Frame of a robotic mower's floating deck. x runs rearward and y right from mid-axle, z from the ground, with the blades at 70.
- Two motors, 57 × 50 mm, shafts down, at (−128, −81) and (−193, 81). Mounting faces at z 106, four M4 on a 39 mm circle, a 22 × 7 mm shaft seal below each.
- Two 8 mm hinge pins along y at x −230, z 128 and 158. The arms on them stand 64.6 mm apart and slope by up to 24°.
- Lifting: 4 mm pins at x −129, z 167 reach from |y| 25.5 to 32.5. The deck swings up to 8.4 mm forward of them.
- Their yoke, 51 mm wide, slides on a screw at (−118, 0) and a rod at (−118, 19), which come from above.
- A shield screws on below, its top at z 88.
- A magnet, 6 × 3 mm, at (−165, 0), z 179–182.
- Blow: 100 N rearward at z 65.
- Wet clippings. 60,000 a year.

The blow sets the structure. About the lower pin, 100 N acts 63 mm down and the upper pin only 30 mm up, so the pins see 230 and 340 N along the sloping arms. A hollow column takes this: 152 mm long, 64 mm wide, with 4 mm walls. Its sides stand less than 1 mm inside the arms, which keeps the pins short in bending. The lower pin presses on each wall with 170 / (8 × 4) = 5.3 MPa.

The yoke works inside the column, through an opening in its top. Its pins lift the deck in slots 14 mm long and 4.2 mm high, which let the deck swing forward without dragging the screw.

Each motor stands on a 3 mm floor in a shallow cup that ends at z 111. The remaining 45 mm of its case is in the air for cooling. Slots drain the cups, and the shaft seals sit under the floors.

Glass-filled nylon gives stiffness at the motors and pivots. The column is open below for the core; slides form the cross holes. Six bosses take the shield.

The model, in FreeCAD:

```python
"""Carrier."""

import math
import FreeCAD as App
import Part
from FreeCAD import Vector


def tan(degrees):
    return math.tan(math.radians(degrees))


def polar(radius, degrees, x=0, y=0):
    return x + radius * math.cos(math.radians(degrees)), y + radius * math.sin(math.radians(degrees))


WALL, STOUT = 3, 4  # base plate and motor floors; column and shield
ROOT = STOUT / 2
DRAFT = 1
BORE_DRAFT = 0.6
BIG = (3.9, 2.9, 4.4, 8.4)
CUT = 70
DISCS = [(-128, -81), (-193, 81)]
SHIELD_Z, SHIELD_T = CUT + 14, STOUT
SHIELD_SCREWS = [polar(45, a, *DISCS[0]) for a in (-60, 180)] + [polar(45, a, *DISCS[1]) for a in (0, 120)] + [(-222, -35), (-222, 35)]
CUTTER_D = 57
CUTTER_Z = CUT + 36
CUTTER_PCD = 39
CUP_TOP = CUT + 41
COLUMN, COLUMN_TOP = (-244, -92, 32), CUT + 106
ARM_L = 100
ARM_X = -330
PIVOTS = (128, 158)
PIN_D = 8
LIFT_X = -118
YOKE_PIN = (LIFT_X - 11, CUT + 97)
YOKE_PIN_D = 4
HOME = (-165, 0)
HOME_POST = COLUMN_TOP + 6


def outline(points, radius=0):
    """A closed wire in XY; a third number in a point is that corner's own radius."""
    edges, corners = [], []
    for before, here, after in zip([points[-1], *points], points, [*points[1:], points[0]]):
        at, r = Vector(here[0], here[1], 0), here[2] if len(here) > 2 else radius
        if not r:
            corners.append((at, None, at))
            continue
        a = (Vector(before[0], before[1], 0) - at).normalize()
        b = (Vector(after[0], after[1], 0) - at).normalize()
        half = a.getAngle(b) / 2
        middle = at + (a + b).normalize() * (r / math.sin(half) - r)
        corners.append((at + a * (r / math.tan(half)), middle, at + b * (r / math.tan(half))))
    for (start, middle, end), following in zip(corners, [*corners[1:], corners[0]]):
        if middle is not None:
            edges.append(Part.Arc(start, middle, end).toShape())
        edges.append(Part.LineSegment(end, following[0]).toShape())
    return Part.Wire(edges)


def oblong(x0, x1, y0, y1, radius=0):
    return outline([(x0, y0), (x1, y0), (x1, y1), (x0, y1)], radius)


def block(x0, x1, y0, y1, root, tip, radius=0, draft=DRAFT):
    """A block stood from the height root to the height tip; it narrows toward the tip."""
    inset = abs(tip - root) * tan(draft)
    wide = oblong(x0, x1, y0, y1, radius).translated(Vector(0, 0, root))
    narrow = oblong(x0 + inset, x1 - inset, y0 + inset, y1 - inset, radius - inset if radius else 0).translated(Vector(0, 0, tip))
    return Part.makeLoft([wide, narrow], True, True)


def peg(x, y, root, tip, d, draft=DRAFT):
    """A round boss or core pin along z, d across at its tip."""
    at, way, height = Vector(x, y, root), Vector(0, 0, tip - root), abs(tip - root)
    if draft:
        return Part.makeCone(d / 2 + height * tan(draft), d / 2, height, at, way)
    return Part.makeCylinder(d / 2, height, at, way)


def upright(wire):
    """The face of an outline in XY, stood up in XZ."""
    return Part.Face(wire).rotated(Vector(0, 0, 0), Vector(1, 0, 0), 90)


def turned(profile, radius=0):
    """A section of (r, z) points, revolved about z."""
    return upright(outline(profile, radius)).revolve(Vector(0, 0, 0), Vector(0, 0, 1), 360)


def across(wire, y0, y1):
    """A side outline (x, z), drawn out across the mower."""
    return upright(wire).translated(Vector(0, y0, 0)).extrude(Vector(0, y1 - y0, 0))


def rounded(solid, z, radius):
    """A solid with the edges of its flat end at the height z rounded."""
    return solid.makeFillet(radius, [e for e in solid.Edges if abs(e.CenterOfMass.z - z) < 0.01])


def inner_edges(shape, z):
    """The edges within the outer boundary of the flat face at the height z."""
    edges = []
    for face in shape.Faces:
        if isinstance(face.Surface, Part.Plane) and abs(face.CenterOfMass.z - z) < 0.001:
            outer = face.OuterWire
            edges += [e for wire in face.Wires if not wire.isSame(outer) for e in wire.Edges]
    return edges


def boss(x, y, root, tip, screw=BIG):
    return peg(x, y, root, tip, screw[3], BORE_DRAFT)


def pilot(x, y, mouth, floor, screw=BIG):
    return peg(x, y, mouth - math.copysign(0.5, floor - mouth), floor, screw[1], BORE_DRAFT)


def rib(start, end, root, tip, thick=1.8, draft=BORE_DRAFT):
    """A rib from one point of the plan to another, thick across at its tip."""
    length, angle = math.dist(start, end), math.degrees(math.atan2(end[1] - start[1], end[0] - start[0]))
    half = thick / 2 + abs(tip - root) * tan(draft)
    solid = block(0, length, -half, half, root, tip, draft=draft)
    return solid.rotated(Vector(0, 0, 0), Vector(0, 0, 1), angle).translated(Vector(start[0], start[1], 0))


def circle_of(pcd, count, start=0, x=0, y=0):
    return [polar(pcd / 2, start + 360 * k / count, x, y) for k in range(count)]


def cross_pins(x, d, half):
    return [Part.makeCylinder(d / 2, 2 * half, Vector(x, -half, z), Vector(0, 1, 0)) for z in PIVOTS]


def yoke_slot(y0, y1):
    """The way of the yoke's pins in the carrier, which swings forward as its arms leave the level."""
    x, z = YOKE_PIN
    r = YOKE_PIN_D / 2 + 0.1
    return across(oblong(x - r - 0.5, x + r + 9.5, z - r, z + r, r - 0.3), y0, y1)


cross_holes = True

base = SHIELD_Z + SHIELD_T
x0, x1, half = COLUMN
floor, r = CUTTER_Z - WALL, CUTTER_D / 2

plate = Part.Face(oblong(x0 - 6, x1 + 6, -half - 10, half + 10, 8)).translated(Vector(0, 0, base)).extrude(Vector(0, 0, WALL))
carrier = plate.fuse([Part.makeCylinder(51, WALL, Vector(x, y, base)) for x, y in DISCS]).removeSplitter()

cups = [peg(x, y, base + 1, CUP_TOP, CUTTER_D + 9, BORE_DRAFT) for x, y in DISCS]
column = rounded(block(x0, x1, -half, half, base + 1, COLUMN_TOP, 7.5, 0.5), COLUMN_TOP, STOUT)
carrier = carrier.fuse(cups + [column]).removeSplitter()
carrier = carrier.makeFillet(ROOT, inner_edges(carrier, base + WALL))

ribs = [rib((x + dx, math.copysign(half - 2, y)), (x + dx, y - math.copysign(28, y)), base + 1, CUP_TOP - 2, 2) for x, y in DISCS for dx in (-15, 15)]
carrier = carrier.fuse(ribs).removeSplitter()

hollow = rounded(block(x0 + STOUT, x1 - STOUT, STOUT - half, half - STOUT, base - 0.1, COLUMN_TOP - STOUT, 3.5, 0.5), COLUMN_TOP - STOUT, ROOT)
carrier = carrier.cut(hollow)
carrier = carrier.makeFillet(WALL, inner_edges(carrier, base))

bosses = [boss(x, y, base + 1, base + 14) for x, y in SHIELD_SCREWS] + [peg(*HOME, COLUMN_TOP - 1, HOME_POST, 10.5)]
carrier = carrier.fuse(bosses).removeSplitter()

room = [(0, CUP_TOP + 1), (r + 0.8, CUP_TOP + 1), (r + 0.3, CUTTER_Z, 0.3), (7, CUTTER_Z), (7, floor + 1), (10.97, floor + 1), (10.97, floor - 2), (11.05, floor - 6.3),
        (13.8, floor - 6.3), (14, floor, 1), (r + 0.9, floor, WALL / 2), (r + 1.2, base - 1), (0, base - 1)]  # the motor stands free in the disc's draught, over the lip seal
carrier = carrier.cut([turned(room).translated(Vector(x, y, 0)) for x, y in DISCS])
carrier = carrier.cut([block(x - r - 6, x + r + 6, y - 4, y + 4, CUP_TOP + 1, CUTTER_Z, draft=3) for x, y in DISCS])  # drains
carrier = carrier.cut([peg(*p, floor - 1, CUTTER_Z + 1, 4.4, 0) for x, y in DISCS for p in circle_of(CUTTER_PCD, 4, 45, x, y)])
carrier = carrier.cut([pilot(x, y, base, base + 12) for x, y in SHIELD_SCREWS])
carrier = carrier.cut([
    block(LIFT_X - 21, x1 - 7, 6 - half, half - 5.5, COLUMN_TOP - 6, COLUMN_TOP + 1, 2),
    peg(*HOME, HOME_POST + 1, HOME_POST - 3, 6.1, 0),
    peg(*HOME, COLUMN_TOP - 5, HOME_POST - 5, 5.5),
])
if cross_holes:
    carrier = carrier.cut([*cross_pins(ARM_X + ARM_L, PIN_D + 0.25, half + 1), yoke_slot(-half - 1, half + 1)])

result = carrier.removeSplitter()
Part.show(result)
```
